A milling spindle has to be carried crosswise on a robot's tool flange. The flange follows ISO 9409-1-50: a 63 mm outer pilot, seven M6 threads on a 50 mm circle and, in the eighth place, a 6 mm pin hole; it is 12 mm thick. From the flange's centre and face, the spindle's axis runs parallel to the face, 80 to 105 mm ahead. The spindle is 74 mm square, weighs 3.6 kg and is held by four long M5 screws on 110 x 63 mm, whose middle lies 65 mm to one side of the flange's axis. The wrist can twist the joint with 44 Nm. Chips fly around it, and its mass counts against the payload. We build 1000 a year.

The bracket must be stiff, light and exact on two parallel faces. It is sawn from 6061-T6 flat bar with a mitred end, milled from both faces and anodised.

It stands 56 mm high over the flange, which puts the spindle's axis at 56 + 37 = 93 mm. It is 74 mm wide, like the spindle. A recess of 63 mm, 4 mm deep, centres it on the flange. A reamed 6 mm hole takes a pin against twisting: 44 Nm / 25 mm = 1760 N, or 62 MPa of shear in the pin.

Four M6 screws go in from the spindle's side. Their heads are sunk 36 mm, which leaves 20 mm to clamp and allows 30 mm screws. Four M5 threads, 13 mm deep, hold the spindle.

From 88 mm out the underside rises at 45°. That removes metal which carries little, and still leaves a height of 28 mm at the farthest threads.

The model, in OpenSCAD:

```openscad
// Spindle bracket.

$fn = 96;
eps = 0.01;

LEAD = 0.5;  // lead-in chamfer of seats, spigots and shaft ends
DRILL_POINT = 140;

M5 = 5;
M5_PITCH = 0.8;
M5_THREAD = 13;
M6_CLEAR = 6.6;
M6_SINK = 11;
PIN_D = 6;
PIN_DEPTH = 11;
RUN_OUT = 0.5;  // extra depth of through and reamed holes

TOOL_D = 63;
TOOL_CIRCLE = 50;
SPINDLE_W = 74;
MOUNT_H = 56;
MOUNT_RECESS = 4;
MOUNT_BACK = 42;
MOUNT_HEEL = -88;
MOUNT_TOE = -142;
MOUNT_CHAMFER = 20;
MOUNT_FLANGE = 20;  // height left under the screw heads

// A drilled hole down from z = 0, with its pointed end below the depth.
module drill(d, depth) {
    rotate_extrude()
        polygon([
            [0, -depth - d / 2 / tan(DRILL_POINT / 2)],
            [d / 2, -depth],
            [d / 2, eps],
            [0, eps]
        ]);
}

module tapped_hole() {
    drill(M5 - M5_PITCH, M5_THREAD + 3 * M5_PITCH);
    translate([0, 0, -M5_THREAD])
        cylinder(d = M5, h = M5_THREAD + eps);
}

module flange_hole() {
    drill(M6_CLEAR, MOUNT_H + RUN_OUT);
    translate([0, 0, MOUNT_FLANGE - MOUNT_H])
        cylinder(d = M6_SINK, h = MOUNT_H - MOUNT_FLANGE + eps);
}

// The round seat of the tool flange, open at the underside.
module tool_seat() {
    translate([0, 0, -MOUNT_RECESS])
        rotate_extrude()
            polygon([
                [0, -eps],
                [TOOL_D / 2 + LEAD + eps, -eps],
                [TOOL_D / 2, LEAD],
                [TOOL_D / 2, MOUNT_RECESS],
                [0, MOUNT_RECESS]
            ]);
}

module body() {
    w = SPINDLE_W / 2;
    difference() {
        translate([0, 0, -MOUNT_RECESS])
            linear_extrude(MOUNT_H + MOUNT_RECESS)
                polygon([
                    [MOUNT_TOE, -w],
                    [MOUNT_BACK - MOUNT_CHAMFER, -w],
                    [MOUNT_BACK, -w + MOUNT_CHAMFER],
                    [MOUNT_BACK, w - MOUNT_CHAMFER],
                    [MOUNT_BACK - MOUNT_CHAMFER, w],
                    [MOUNT_TOE, w]
                ]);

        // 45 degree slope from the heel up to the toe
        rotate([90, 0, 0])
            linear_extrude(SPINDLE_W + 2, center = true)
                polygon([
                    [MOUNT_HEEL + 1, -MOUNT_RECESS - 1],
                    [MOUNT_TOE - 1, MOUNT_HEEL - MOUNT_RECESS - MOUNT_TOE + 1],
                    [MOUNT_TOE - 1, -MOUNT_RECESS - 1]
                ]);
    }
}

difference() {
    body();

    tool_seat();

    // spindle screws
    for (x = [-55, 55], y = [-31.5, 31.5])
        translate([x - 65, y, MOUNT_H])
            tapped_hole();

    // locating pin, reamed from the seat
    translate([0, TOOL_CIRCLE / 2, 0])
        mirror([0, 0, 1])
            drill(PIN_D, PIN_DEPTH + RUN_OUT);

    // tool flange screws
    for (a = [45 : 90 : 315])
        rotate([0, 0, a])
            translate([TOOL_CIRCLE / 2, 0, MOUNT_H])
                flange_hole();
}
```
